The jaws of a clamshell grapple need replaceable cutting edges. They dig, and they grip boulders and logs. The same piece must fit both jaws, which face each other turned by half a turn, and the two must close without a gap.

Datum: the line of five 17.5 mm holes in the jaw's 12 mm floor plate, 124 mm apart and centred. The floor ends 41.3 mm beyond that line. The middle of the closing line between the jaws lies 66 mm beyond it. Side plates stand 554 mm apart. The edge lies on the floor's outer face, where a spanner can't hold a bolt's head. Nuts are reached from inside.

At full opening a boulder presses the edge squarely away from the floor with up to 54 kN, at worst on one spot. It scrapes in stone and sand all day. 300 a year.

Abrasion decides the material: wear steel of 450 HB, laser-cut from 15 mm plate, with the bevels milled.

The plate is 546 × 152 mm, which leaves 4 mm to each side plate. The boulder pushes it off the floor, so it bends about the line of holes, 76 mm from the tips: 54 kN spread along it gives 54,000 × 76 / ((546 − 5 × 17) × 15² / 6) = 237 MPa. On a single tooth the same force gives about 1,200 MPa at the root and more toward the tip, so the tooth bends. From a middle tooth the force spreads at 45° over 152 mm of the line of holes, and the plate holds at about 900 MPa. From an end tooth it finds only 86.5 mm: 54,000 × 76 / ((86.5 − 17) × 15² / 6) = 1,575 MPa, above the steel's yield of about 1,200, so that corner of the plate bends too. I accept that in a part that is replaced, but an edge with a bent corner no longer meshes and must be changed.

Thirteen teeth, 42 mm apart and 20 high, lie a quarter pitch off centre. Turned by half a turn, tips meet gaps. The other long side is plain, so the edge can be reversed for clean digging. Both edges must be reversed together, as a plain side against teeth leaves gaps 20 mm deep. The plain sides reach 10 mm past the closing line, so they meet edge to edge with each jaw about 10 mm short of shut. Both sides are bevelled at 25° down to a 2 mm land.

Five 17 mm square holes hold the necks of M16 carriage bolts, so only the nut needs a spanner.

The part in build123d (millimetres):

```python
"""Edge. Reversible: teeth on one side, plain on the other. The teeth lie a quarter pitch off centre, so that two edges mesh."""

import math
from build123d import *

HEAVY = 15
EDGE_W, EDGE_TEETH, TOOTH_PITCH, TOOTH_H, EDGE_BEVEL, EDGE_LAND = 152, 13, 42, 20, 25, 2
EDGE_L = EDGE_TEETH * TOOTH_PITCH
EDGE_BOLTS = [124 * k for k in range(-2, 3)]
EDGE_SQUARE = 17
UP = (0, 0, 1)
BOTTOM = (Align.CENTER, Align.CENTER, Align.MIN)


def polar(r, angle, about=(0, 0)):
    return about[0] + r * math.cos(math.radians(angle)), about[1] + r * math.sin(math.radians(angle))


def bearing(a, b):
    return math.degrees(math.atan2(b[1] - a[1], b[0] - a[0]))


def outline(*corners):
    """A plate's outline through corners (x, y), rounded where a radius follows."""
    turns = []
    for before, here, after in zip(corners[-1:] + corners, corners, corners[1:] + corners[:1]):
        r, way = here[2] if len(here) > 2 else 0, bearing(before, here)
        turn = (bearing(here, after) - way + 180) % 360 - 180
        run = r * math.tan(math.radians(abs(turn) / 2))
        turns.append((polar(-run, way, here), polar(run, way + turn, here), math.copysign(r, -turn)))
    with BuildSketch() as sketch:
        with BuildLine():
            for (start, end, r), (following, _, _) in zip(turns, turns[1:] + turns[:1]):
                if r:
                    RadiusArc(start, end, r)
                if math.dist(end, following) > 1e-6:
                    Line(end, following)
        make_face()
    return sketch.sketch


tip, run = EDGE_W / 2, (HEAVY - EDGE_LAND) / math.tan(math.radians(EDGE_BEVEL))
teeth = [(EDGE_L / 2 - TOOTH_PITCH * (0.25 + k / 2), tip - TOOTH_H * (k % 2)) for k in range(2 * EDGE_TEETH)]
with BuildPart() as edge:
    extrude(outline((-EDGE_L / 2, -tip), (EDGE_L / 2, -tip), (EDGE_L / 2, tip - TOOTH_H / 2), *teeth, (-EDGE_L / 2, tip - TOOTH_H / 2)), HEAVY, UP)
    for side in (-1, 1):
        extrude(Plane.YZ * outline((side * tip, EDGE_LAND), (side * tip, HEAVY), (side * (tip - run), HEAVY)), EDGE_L, both=True, mode=Mode.SUBTRACT)
    with Locations(*[(x, 0) for x in EDGE_BOLTS]):
        Box(EDGE_SQUARE, EDGE_SQUARE, HEAVY, align=BOTTOM, mode=Mode.SUBTRACT)

result = edge.part
```
